This part closes the underside of a robotic mower's right flank, between the cutting deck and the outer shell. It keeps clippings out of the space above and sees wet grass and stones.

Measure from the ground under the middle of the axle, x forward, y to the right. At its lower edge the shell's inside is at y 172 back from x 200 and at y 171 at x 270, curving in from there towards the nose. It leans in by about 0.9 for every 10 of height. Its lower edge is at z 47; don't hang below it. The wheel ends at x 105, and the front skirt begins at x 372. The deck moves up and down within y 116.5. The chassis floor beside it is at z 112.

Two chassis lugs face down at y 129.5: one at x 133, z 127, the other at x 299, z 120. Each takes a 3.9 tapping screw from below, with a head about 7.5 across. The front screw cuts its thread in the lug itself; the rear one passes through its lug and cuts its thread in the housing above, from z 136 up. We need 60,000 a year.

A flat plate would leave the gap up to the chassis open, so the panel is a shallow tray with a tall wall. The floor is 3 thick at z 48 with a 10 high rim, and the outer edge at y 168.5 leaves 3.2 to the shell at its foot. But the shell leans in: at the rim's top about 2.5 is left at the back, 1.7 near x 277 and 1.5 at the front tip. An edge at y 170 would leave only 0.3 near x 277, which the panel's play of 0.25 on its screws nearly uses up. Along the deck the wall rises to z 112, level with the chassis floor. It is 3.2 thick at its foot and thins upward for draft. Its inner face at y 120 clears the deck by 3.5. Its front end leans back from x 364 at the foot to x 360 at the top, which leaves over 2 to the shell; the top corner of an upright end would have only about 0.2.

The lugs are far up, so the screws sit in wells 15 across at the mouth, whose 3 thick tops bear on the lugs. A driver reaches them from below. The rear screw must be 22 mm long and the front one 13 mm; each then has 10 in its thread.

Moulded PP-GF30 is stiff and takes up hardly any water. Everything points upward, so the tool opens straight, with pins from below for the wells.

The tray drains through two holes 6 across in its floor, at x 160 and x 290, y 150. Without them it would hold about 60 ml of the rain and spray that get past the shell, for it is closed to 7 above its floor.

CAD program (build123d, mm):

```python
"""Right panel. Here y runs to the left, so the panel lies at negative y.
The dial's sizes and functions, and all that stands under side > 0, are for the left panel and add nothing to this one."""

import math
from build123d import *

WALL = 3
DRAFT = math.tan(math.radians(1))
RIB_DRAFT = math.tan(math.radians(0.6))
CLEAR = 4.4
COVE, ROOT = WALL / 2, WALL / 4                         # radii where the walls of a moulding meet, and at the roots of its ribs and bosses
WHEEL_R = 105
AXLE_Z = WHEEL_R
FLOOR_Z = 112
SIDE_WELL = (133, 129.5)
FRONT_WELL = (299, 129.5)
WELL_D = 15
WELL_TOP = 127
FRONT_WELL_TOP = 120
PANEL_Z, PANEL_Y = 48, 120
PANEL = [(129, PANEL_Y, 2), (371, PANEL_Y, 1), (317, 167.9, 130), (129, 168.5, 2)]
DRAINS, DRAIN_D = [(160, 150), (290, 150)], 6
DIAL_X = 242
DIAL_Z = 88
DIAL_BACK = 151
DIAL_WALL = 135
DIAL_FLOOR = DIAL_WALL + 3.7                            # of its recess
DIAL_STEP = 90                                          # degrees from one cutting height to the next
DIAL_LUG = 28
CAM_SHAFT_D = 14
DETENT_R = 25.8
BALL_D = 5
RIGHTWARD = Plane.XZ        # outlines in (x, z); heights run toward -y
FORWARD = Plane.YZ          # outlines in (y, z); heights run toward +x


def on_side(corners, side):
    return [(x, side * y, *r) for x, y, *r in corners]


def oblong(x0, x1, y0, y1, r=0):
    return [(x0, y0, r), (x1, y0, r), (x1, y1, r), (x0, y1, r)]


def around(x, y, length, width, r=0):
    return oblong(x - length / 2, x + length / 2, y - width / 2, y + width / 2, r)


def polar(r, degrees, x=0, y=0):
    return x + r * math.cos(math.radians(degrees)), y + r * math.sin(math.radians(degrees))


def corners_of(outline, grow, z):
    """Each corner (x, y, radius) of an outline that has grown: where its arc starts and ends, its centre and its sweep."""
    points = [Vector(c[0], c[1], z) for c in outline]
    hand = math.copysign(1, sum(a.X * b.Y - a.Y * b.X for a, b in zip(points, points[1:] + points[:1])))
    for k, point in enumerate(points):
        a, b = (point - points[k - 1]).normalized(), (points[(k + 1) % len(points)] - point).normalized()
        out_a, out_b = Vector(a.Y, -a.X) * hand, Vector(b.Y, -b.X) * hand
        corner = point + (out_a + out_b) * (grow / (1 + out_a.dot(out_b)))
        turn = math.atan2(a.cross(b).Z, a.dot(b))
        r = max(outline[k][2] + grow * hand * math.copysign(1, turn), 0.3) if outline[k][2:] and outline[k][2] else 0
        reach = r * math.tan(abs(turn) / 2)
        yield corner - a * reach, corner + b * reach, corner - a * reach + Vector(-a.Y, a.X) * math.copysign(r, turn), math.degrees(turn) if r else 0


def edges_of(corners):
    for (start, end, centre, sweep), following in zip(corners, corners[1:] + corners[:1]):
        if sweep:
            yield Edge.make_three_point_arc(start, centre + (start - centre).rotate(Axis.Z, sweep / 2), end)
        if (following[0] - end).length > 1e-5:
            yield Edge.make_line(end, following[0])


def face(outline, grow=0, z=0):
    return Face(Wire(edges_of(list(corners_of(outline, grow, z)))))


def pad(outline, z0, z1, grow0=0, grow1=None, on=Plane.XY, edge=0):
    """An outline raised from z0 to z1 with draft: it has grown by grow0 at z0 and by grow1 at z1. edge rounds the end at z1."""
    if grow1 is None:
        solid = Solid.extrude(face(outline, grow0, z0), (0, 0, z1 - z0))
    else:
        low, high = list(corners_of(outline, grow0, z0)), list(corners_of(outline, grow1, z1))
        faces = [face(outline, grow0, z0), face(outline, grow1, z1)]
        for a, b, next_a, next_b in zip(low, high, low[1:] + low[:1], high[1:] + high[:1]):
            if a[3] and math.hypot(a[2].X - b[2].X, a[2].Y - b[2].Y) < 1e-6:
                faces.append(Face.revolve(Edge.make_line(a[a[3] < 0], b[a[3] < 0]), abs(a[3]), Axis(a[2], (0, 0, 1))))
            elif a[3]:
                faces.append(Face.make_surface_from_curves(next(edges_of([a])), next(edges_of([b]))))
            if (next_a[0] - a[1]).length > 1e-5:
                faces.append(Face(Wire.make_polygon([a[1], next_a[0], next_b[0], b[1]])))
        solid = Solid(Shell(faces))
    if edge:
        solid = solid.fillet(edge, solid.edges().filter_by_position(Axis.Z, z1 - 1e-4, z1 + 1e-4).filter_by(lambda e: e.bounding_box().size.Z < 1e-3)).solid()
    return solid if on is Plane.XY else solid.transform_shape(on.reverse_transform)


def box(x0, x1, y0, y1, z0, z1):
    return pad(oblong(x0, x1, y0, y1), z0, z1)


def across(outline, grow=0, half=200):
    """A side outline (x, z) run across the whole width."""
    return pad(outline, -half, half, grow, on=RIGHTWARD)


def turned(section, x=0, y=0, on=Plane.XY, grow=0):
    """A section (radius, height, corner) turned about the upright through x, y."""
    solid = Solid.revolve(face(section, grow).rotate(Axis.X, 90), 360, Axis.Z).translate((x, y, 0))
    return solid if on is Plane.XY else solid.transform_shape(on.reverse_transform)


def peg(x, y, z0, z1, d0, d1=None, on=Plane.XY):
    """A round post or hole from z0 to z1, d0 across at z0 and d1 at z1."""
    return turned([(0, z0), (d0 / 2, z0), ((d1 or d0) / 2, z1), (0, z1)], x, y, on)


def rib(start, end, root, tip, thick, on=Plane.XY, corner=0):
    """A drafted rib between two points, thick at its root."""
    step = Vector(end[0] - start[0], end[1] - start[1]).normalized() * thick / 2
    corners = [(p[0] - s * step.Y, p[1] + s * step.X, corner) for p, s in ((start, -1), (end, -1), (end, 1), (start, 1))]
    return pad(corners, root, tip, 0, -RIB_DRAFT * abs(tip - root), on)


def well(x, y, mouth, top, t=0, d=WELL_D):
    """The room in a screw well, grown by t; the screw's head bears under its top."""
    return peg(x, y, mouth, top - WALL + t, d + 2 * t, d + 2 * t - 2 * DRAFT * (top - mouth))


def flank(side, z=AXLE_Z, x=0):
    """A plane whose heights run outward on that side, about the point x, z."""
    return Plane((x, 0, z), x_dir=(1, 0, 0), z_dir=(0, side, 0))


def remove(*solids):
    add(list(solids), mode=Mode.SUBTRACT)


def creases(solid, way, where=None):
    """The edges at which two faces meet sharply: on a ridge (way 1) or in a corner (way -1). where picks among them by their middle."""
    first = {}
    for side in solid.faces():
        for edge in side.edges():
            other, run = first.setdefault(edge, (side, edge))
            if other is not side and (where is None or where(run @ 0.5)):
                a, b = other.normal_at(run @ 0.5), side.normal_at(run @ 0.5)
                if a.get_angle(b) > 15 and way * a.cross(b).dot(run % 0.5) > 0:
                    yield run


def coved(solid, radius, where=None):
    """With its inside corners filled."""
    return solid.fillet(radius, list(creases(solid, -1, where))).solid()


def eased(solid, radius, where=None):
    """With its ridges rounded. On the room in a moulding, that fills the moulding's inside corners."""
    return solid.fillet(radius, list(creases(solid, 1, where))).solid()


def level(z):
    return lambda p: abs(p.Z - z) < 0.01


def footed(solid, z, radius=ROOT, way=1):
    """What stands on a flat face at z (way 1) or hangs from it (way -1), with a radius round its foot."""
    plate = box(-500, 500, -500, 500, z - way * 200, z)
    return coved(solid.fuse(plate).solid(), radius, level(z)).cut(plate).solid()


def panel_hollows(side, t):
    return [well(x, side * y, PANEL_Z - 1, top, t) for (x, y), top in ((SIDE_WELL, WELL_TOP), (FRONT_WELL, FRONT_WELL_TOP))]


def dial_frame(t):
    """The recess round the dial, grown by t."""
    if t:
        return pad(oblong(DIAL_X - 31, DIAL_X + 31, 0, DIAL_Z + 31, 31), -DIAL_WALL - t / 2, -164, t + 0.4, t - 0.1, RIGHTWARD).intersect(box(0, 400, 0, 200, PANEL_Z + 1, 200))[0]
    sill, top = PANEL_Z + WALL + 1, DIAL_Z + 31
    return pad([(DIAL_X - 31, sill, 2), (DIAL_X + 31, sill, 2), (DIAL_X + 31, top, 31), (DIAL_X - 31, top, 31)], -165, -DIAL_FLOOR, 0.5, 0, RIGHTWARD, edge=COVE)


def dial_stop(first, last, tip, root, on=Plane.XY):
    """A lug between two angles about the dial's axis: a hand's torque loads it along its length."""
    return pad([polar(14, first), polar(17.8, first), polar(17.8, last), polar(14, last)], tip, root, 0, RIB_DRAFT * abs(root - tip), on)


side = -1

plan, floor = on_side(PANEL, side), PANEL_Z + WALL
tray = pad(plan, PANEL_Z, PANEL_Z + 10, -1)
walls = [rib((PANEL[0][0] + 4, side * (PANEL_Y + 1.7)), (364, side * (PANEL_Y + 1.7)), PANEL_Z + 1, FLOOR_Z, 3.2, corner=1),
         rib((PANEL[0][0] + 1.6, side * 135), (PANEL[0][0] + 1.6, side * (PANEL[-1][1] - 6)), PANEL_Z + 1, FLOOR_Z, 3, corner=1),
         *(h.intersect(box(0, 400, -200, 200, PANEL_Z, 200))[0] for h in panel_hollows(side, 2.1))]
with BuildPart() as panel:
    add(pad(plan, PANEL_Z, PANEL_Z + 10, 0, -0.2))
    add(box(140, 150, *sorted((side * (PANEL[-1][1] - 1), side * PANEL[-1][1])), PANEL_Z, PANEL_Z + 2.4))      # land for the gate
    remove(pad([(x, y, max(r, 4)) for x, y, r in plan], PANEL_Z + 11, floor, -2.1, -2.3, edge=COVE))
    add([coved(walls[0].fuse(*walls[1:]).solid(), COVE, lambda p: abs(p.Y) > PANEL_Y + 2.5 and p.Z > PANEL_Z + 10 and p.Z < FLOOR_Z - 1), *(footed(w, floor, COVE).intersect(tray)[0] for w in walls)])
    add([peg(x, side * y, top - WALL, top, 12) for (x, y), top in ((SIDE_WELL, WELL_TOP), (FRONT_WELL, FRONT_WELL_TOP))])
    if side > 0:
        on = flank(1, DIAL_Z, DIAL_X)
        remove(box(DIAL_X - 35, DIAL_X + 35, 160, 175, PANEL_Z + WALL, 70))
        add(pad([(DIAL_WALL + 1, PANEL_Z + 1), (169, PANEL_Z + 1), (169, PANEL_Z + WALL), (DIAL_WALL + 1, PANEL_Z + WALL + 0.7)], DIAL_X - 33, DIAL_X + 33, on=FORWARD))
        back = rib((DIAL_X - 36, DIAL_WALL + 1.8), (DIAL_X + 36, DIAL_WALL + 1.8), PANEL_Z + 1, DIAL_Z + 35, 3.6, corner=1)
        add([back, footed(back, floor, COVE), dial_frame(WALL), footed(dial_frame(WALL), floor, COVE)])
        remove(dial_frame(0))
        tubes = [peg(0, 0, DIAL_WALL + 1.5, DIAL_BACK - 2.5, CAM_SHAFT_D + 5.8, CAM_SHAFT_D + 5.4), peg(0, DETENT_R, DIAL_WALL + 1.5, DIAL_BACK - 0.7, 9.6, 9.2)]
        add([*(on.location * footed(tube, DIAL_FLOOR, COVE) for tube in tubes),
             dial_stop(DIAL_STEP + DIAL_LUG + 0.3, 2 * DIAL_STEP - DIAL_LUG - 0.3, DIAL_BACK - 3, DIAL_WALL + 1.5, on)])      # bush, detent tube and end stop
        add(pad(oblong(205, 272, 155.5, 164.5, 4.5), PANEL_Z + 1, PANEL_Z - 1.3, 0, -1.5))        # finger grip
        remove(peg(0, 0, DIAL_WALL - 1, DIAL_BACK, CAM_SHAFT_D + 0.5, CAM_SHAFT_D + 0.7, on), peg(0, DETENT_R, DIAL_WALL + WALL, DIAL_BACK, BALL_D + 0.25, BALL_D + 0.4, on),
               pad(around(DIAL_X, 129, 19, 10, 1.5), PANEL_Z - 1, floor + COVE), across([(DIAL_X - 31, 53, 4), (DIAL_X + 20, 53, 4), (DIAL_X + 23, 120), (DIAL_X - 34, 120)], half=PANEL_Y + 3.6))
    remove(*(eased(h, COVE, lambda p: p.Z > FLOOR_Z) for h in panel_hollows(side, 0)), *(peg(x, side * y, 110, 130, CLEAR) for x, y in (SIDE_WELL, FRONT_WELL)))
    remove(across([(364, PANEL_Z + 12), (366, PANEL_Z + 12), (366, FLOOR_Z + 1), (360, FLOOR_Z + 1)]))      # the tall wall's front end leans back from the shell
    remove(*(peg(x, side * y, PANEL_Z - 1, floor + 1, DRAIN_D) for x, y in DRAINS))

result = panel.part
```
